The head is the last link of a 2 kg picking arm: it pitches on a reducer and holds the tool's spindle. The datum is the wrist's centre; p runs along the pitch axis, t toward the tool, w across.
- Reducer output: Ø54, face at p = 61, twelve M3 threads on Ø40 from 15°, a 3 mm pin 20 mm toward the tool. Its standing housing, up to Ø84, reaches p = 57. A rubber lip runs on the head at p = 49, up to Ø93.
- A bearing of 26 × 5 mm sits at p = 61 to 66.
- Spindle unit: axis at p = 92, Ø64 register and M4 screws on a 62 mm square at t = 51; its boss, Ø45, reaches in to t = 29.
- Inside: bevel gears and a hose guide 54 mm wide, on two M3 at p = 74, w = ±23.5, t = −23.
- Gears and screws are fitted from inside.
- Load: 23 N m about p, 100 N at the tool. Greased inside, splashed outside. 300 a year.

This is a closed box with a round hub, light because it rides at the arm's end. I cast it in A356 in sand, mill it from three sides, drill it from three more (key holes, grease ports, home mark) and paint it.

The box is 78 mm wide, and its pocket is 53.5 × 58 mm, open toward the tool. A 5 mm wall is left between pocket and reducer, just the width of the bearing it holds. The hub is Ø98, so the seal's lip runs 2.5 mm inside its edge, and it is hollowed to Ø86 round the standing flange.

The corner away from the tool and the reducer is cut off at a slope. That opens the pocket for fitting gears and screws, and a lid closes it. Ten of the twelve M3 can be reached; the pin stands between the other two. At 23 N m each screw takes 23,000 / 20 / 10 = 115 N. Four 5 mm holes in the sloping edge of the far wall let a key through to those that this edge hides. Two M6 ports in the side renew the grease.

CAD program (build123d, mm):

```python
"""Wrist head."""

import math
from functools import cache
from typing import NamedTuple
from build123d import *

TOOL_S = 92  # the head hangs beside the wrist body
STOCK = 2  # left on castings where they are machined
LEAD_IN = 0.5
PRESS = 0.012
TIGHT = -0.03
THREAD_PITCH = {3: 0.5, 4: 0.7, 5: 0.8, 6: 1, 8: 1.25, 10: 1.5, 12: 1.75}
CLEARANCE = {3: 3.4, 4: 4.5, 5: 5.5, 6: 6.6, 8: 9}
COUNTERSINK = {CLEARANCE[d]: 2.24 * d for d in (4, 5)}  # ISO 10642
DRILL_POINT = 0.3  # of its diameter
DOWN = (Align.CENTER, Align.CENTER, Align.MAX)


class Holes(NamedTuple):
    """Like holes. Each place lies in the face, with its z pointing out of the metal."""
    places: list
    d: float
    depth: float
    kind: str = "through"  # or "blind", "flat", "countersunk", "reamed", "blind reamed", "tapped", "tapped through"


class Bore(NamedTuple):
    """A stepped bore: (diameter, depth from the face), widest first. Those listed in fits have a lead-in."""
    place: Plane
    steps: list
    fits: tuple = ()


def circle_of(pcd, count, start=0, centre=(0, 0)):
    return at_angles(pcd, [start + 360 * k / count for k in range(count)], centre)


def at_angles(pcd, angles, centre=(0, 0)):
    return [(centre[0] + pcd / 2 * math.cos(math.radians(a)), centre[1] + pcd / 2 * math.sin(math.radians(a))) for a in angles]


def corners_of(width, height, centre=(0, 0)):
    return [(centre[0] + i * width / 2, centre[1] + j * height / 2) for i, j in ((1, 1), (-1, 1), (-1, -1), (1, -1))]


def on(way, level, points=((0, 0),)):
    """Places on the face that looks along way ("+X" to "-Z") at that level; points give the other two coordinates."""
    k = "XYZ".index(way[1])
    normal = [float(way[0] + "1") * (i == k) for i in range(3)]
    return [Plane((*p[:k], level, *p[k:]), (k != 0, k == 0, 0), normal) for p in points]


def face(way, level, centre=(0, 0)):
    return on(way, level, [centre])[0]


def radial(d, z, angles, centre=(0, 0), frame=Location()):
    return [Plane(frame * Plane((centre[0] + x, centre[1] + y, z), (0, 0, 1), (x, y, 0)).location) for x, y in at_angles(d, angles)]


ABOUT_X = face("+X", 0).location


def home_mark(places):
    """Each axis has two, one on either side of its gap. A gauge with two pins goes into both when the axis is at home."""
    return Holes(places, 3, 3, "blind reamed")


def core_hole(holes):
    """Diameter and depth of the drilling under a blind thread or reamed seat."""
    if holes.kind == "blind reamed":
        return round(holes.d - 0.2, 1), holes.depth + 0.5
    pitch = THREAD_PITCH[holes.d]
    return holes.d - pitch, holes.depth + 2 * pitch


def drill(*patterns):
    for holes in patterns:
        with Locations(*[place.location for place in holes.places]):
            Cylinder(holes.d / 2, holes.depth, align=DOWN, mode=Mode.SUBTRACT)
            if holes.kind in ("tapped", "blind reamed"):
                d, depth = core_hole(holes)
                Cylinder(d / 2, depth, align=DOWN, mode=Mode.SUBTRACT)
                if holes.kind == "blind reamed":
                    with Locations((0, 0, -depth)):
                        Cone(0, d / 2, DRILL_POINT * d, align=DOWN, mode=Mode.SUBTRACT)
            elif holes.kind == "countersunk":
                Cone(holes.d / 2, COUNTERSINK[holes.d] / 2, (COUNTERSINK[holes.d] - holes.d) / 2, align=DOWN, mode=Mode.SUBTRACT)


def half_section(points):
    """A face in the xz plane through (radius, z) points."""
    return Face(Wire.make_polygon([(r, 0, z) for r, z in points]))


def bore(*bores):
    for b in bores:
        points, top = [(0, 0)], 0
        for d, depth in b.steps:
            points += [(d / 2 + LEAD_IN, top), (d / 2, top - LEAD_IN)] if d in b.fits else [(d / 2, top)]
            points.append((d / 2, top := -depth))
        revolve(b.place * half_section([*points, (0, top)]), Axis(b.place.origin, b.place.z_dir), mode=Mode.SUBTRACT)


def face_off(place):
    """Takes away all that stands above the face."""
    split(bisect_by=place, keep=Keep.BOTTOM)


def rounded_rectangle(plane, width, height, radius, centre=(0, 0)):
    with BuildSketch(plane) as sketch:
        with Locations(centre):
            RectangleRounded(width, height, radius)
    return sketch.sketch


def rounded_polygon(plane, corners):
    """A sketch through (x, y, corner radius) points, listed anticlockwise."""
    with BuildSketch(plane) as sketch:
        Polygon(*[c[:2] for c in corners], align=None)
        for x, y, radius in corners:
            if radius:
                fillet(sketch.vertices().sort_by_distance((x, y, 0))[0], radius)
    return sketch.sketch


def level(z):
    return Plane.XY.offset(z)


class Reducer(NamedTuple):
    """A hollow reducer. Its flange seats on z = 0, the output looks up, the input shaft down."""
    name: str
    ratio: int
    grams: tuple  # housing, output, input shaft
    flange: tuple  # diameter, thickness, bolt circle, screws, their size
    body: tuple  # diameter, depth under the seat
    output: tuple  # diameter, height over the seat, bolt circle, screws, their size
    input: tuple  # diameter, depth under the seat, bolt circle, size of its six screws
    bore: float

    def flange_holes(self, centre=(0, 0)):
        return circle_of(*self.flange[2:4], 180 / self.flange[3], centre)

    def output_holes(self, centre=(0, 0)):
        return circle_of(*self.output[2:4], 180 / self.output[3], centre)

    def dowel(self):
        """Place and diameter of the dowel that clocks the output. It is pressed into the link and slides in here, so that no press loads the bearings."""
        return (self.output[2] / 2, 0), min(self.output[4], 6)

    def input_holes(self):
        return circle_of(self.input[2], 6, 30)


WRIST_REDUCER = Reducer("strain wave reducer, flat hollow unit 17, 50 to 1, 11 N m, with crossed roller bearing, bore 19", 50, (300, 140, 60), (84, 7, 74, 8, 3), (64, 9), (54, 17, 40, 12, 3), (25, 17, 0, 0), 19)
GREASE_PLUG_D = 6
B_SEAT_S = 44
WRIST_D = 98
B_HOME_ANGLE = 225  # the head points along the forearm
B_OUTPUT_S = B_SEAT_S + WRIST_REDUCER.output[1]
HEAD_HUB_S, HEAD_S0, HEAD_WALL_S = 49, 54, 66
HEAD_W, HEAD_S1, HEAD_TOP, HEAD_Z, HEAD_R, HEAD_TOP_R = 78, 131, -38, 51, 8, 14
HEAD_HUB = [(0, HEAD_HUB_S - STOCK), (WRIST_D / 2, HEAD_HUB_S - STOCK), (WRIST_D / 2, 60), (WRIST_D / 2 - 11, 71), (0, 71)]
HEAD_POCKET, HEAD_POCKET_Z = (53.5, 58, 7.5, (HEAD_WALL_S + 26.75, 0)), -23
LID_EDGE_Z = 18
LID_SLOPE = 44
LID = (66, 82, 6)
LID_SCREWS = (52, 66)
LID_FACE = Plane((HEAD_S1, 0, LID_EDGE_Z), (math.cos(math.radians(LID_SLOPE)), 0, math.sin(math.radians(LID_SLOPE))), (math.sin(math.radians(LID_SLOPE)), 0, -math.cos(math.radians(LID_SLOPE))))
LID_PLACE = LID_FACE.shift_origin(LID_FACE.from_local_coords((-LID[0] / 2, 0, 0)))
NOSE_SCREWS = corners_of(62, 62)
NOSE_PILOT = 56
HEAD_SEAT = Bore(face("-X", HEAD_HUB_S), [(WRIST_REDUCER.flange[0] + 2, B_OUTPUT_S - 3 - HEAD_HUB_S), (WRIST_REDUCER.output[0], B_OUTPUT_S - HEAD_HUB_S), (26 - PRESS, HEAD_WALL_S - HEAD_HUB_S)], (WRIST_REDUCER.output[0], 26 - PRESS))
HEAD_PILOT = Bore(face("+Z", HEAD_Z, (TOOL_S, 0)), [(NOSE_PILOT + 8, 2.5)], (NOSE_PILOT + 8,))
HEAD_SCREWS = [p for p in WRIST_REDUCER.output_holes() if p[1] < LID_EDGE_Z]  # the ten that a key reaches under the lid; a dowel stands between the other two
HEAD_OUTPUT_HOLES = Holes(on("+X", HEAD_WALL_S, HEAD_SCREWS), CLEARANCE[3], HEAD_WALL_S - B_OUTPUT_S)
HEAD_KEY_HOLES = Holes(on("+X", HEAD_S1, [p for p in HEAD_SCREWS if p[1] > 0]), 5, 13)
HEAD_DOWEL = Holes(on("-X", B_OUTPUT_S, [WRIST_REDUCER.dowel()[0][::-1]]), WRIST_REDUCER.dowel()[1] + TIGHT, HEAD_WALL_S - B_OUTPUT_S, "reamed")
HEAD_PORTS = Holes(on("+Y", HEAD_W / 2, [(78, -8), (105, 35)]), GREASE_PLUG_D, (HEAD_W - HEAD_POCKET[1]) / 2, "tapped through")
HEAD_MARK = home_mark(radial(WRIST_D, 55, [B_HOME_ANGLE], frame=ABOUT_X))
HEAD_GUIDE_TAPS = Holes(on("+Z", HEAD_POCKET_Z, [(74, k * 23.5) for k in (1, -1)]), 3, 7, "tapped")
HEAD_NOSE_TAPS = Holes(on("+Z", HEAD_Z, [(x + TOOL_S, y) for x, y in NOSE_SCREWS]), 4, 8, "tapped")
HEAD_LID_TAPS = Holes([LID_PLACE.shift_origin(LID_PLACE.from_local_coords((x, y, 0))) for x, y in corners_of(*LID_SCREWS)], 3, 6, "tapped")


@cache
def head_body():
    """A box whose walls lean in from the parting at y = 0, and a round hub."""
    half, nose, slope = HEAD_W / 2, HEAD_Z + STOCK + 0.5, math.tan(math.radians(1))
    lean = half * slope
    with BuildPart() as body:
        profile = [(-half, HEAD_TOP + lean, HEAD_TOP_R), (0, HEAD_TOP, 0), (half, HEAD_TOP + lean, HEAD_TOP_R), (half, nose - lean, 0), (0, nose, 0), (-half, nose - lean, 0)]
        extrude(rounded_polygon(face("+X", HEAD_S0), profile), HEAD_S1 - HEAD_S0)
        for s, outward in ((HEAD_S0, -1), (HEAD_S1, 1)):
            for side in (1, -1):
                face_off(Plane((s, 0, 0), z_dir=(outward, side * slope, 0)))
        face_off(LID_FACE.offset(STOCK))
        fillet([side.edges().sort_by(Axis.X)[-1] for side in body.faces().filter_by(Axis.Y)], HEAD_R)
        revolve(face("+X", 0) * half_section(HEAD_HUB), Axis.X)
    return body.part


with BuildPart() as head:
    add(head_body())
    for place in (face("-X", HEAD_HUB_S), face("+Z", HEAD_Z), LID_FACE):
        face_off(place)
    extrude(rounded_rectangle(level(HEAD_POCKET_Z), *HEAD_POCKET), HEAD_Z - HEAD_POCKET_Z, mode=Mode.SUBTRACT)
    bore(HEAD_SEAT, HEAD_PILOT)
    drill(HEAD_OUTPUT_HOLES, HEAD_KEY_HOLES, HEAD_DOWEL, HEAD_NOSE_TAPS, HEAD_LID_TAPS, HEAD_GUIDE_TAPS, HEAD_PORTS, HEAD_MARK)

result = head.part
```
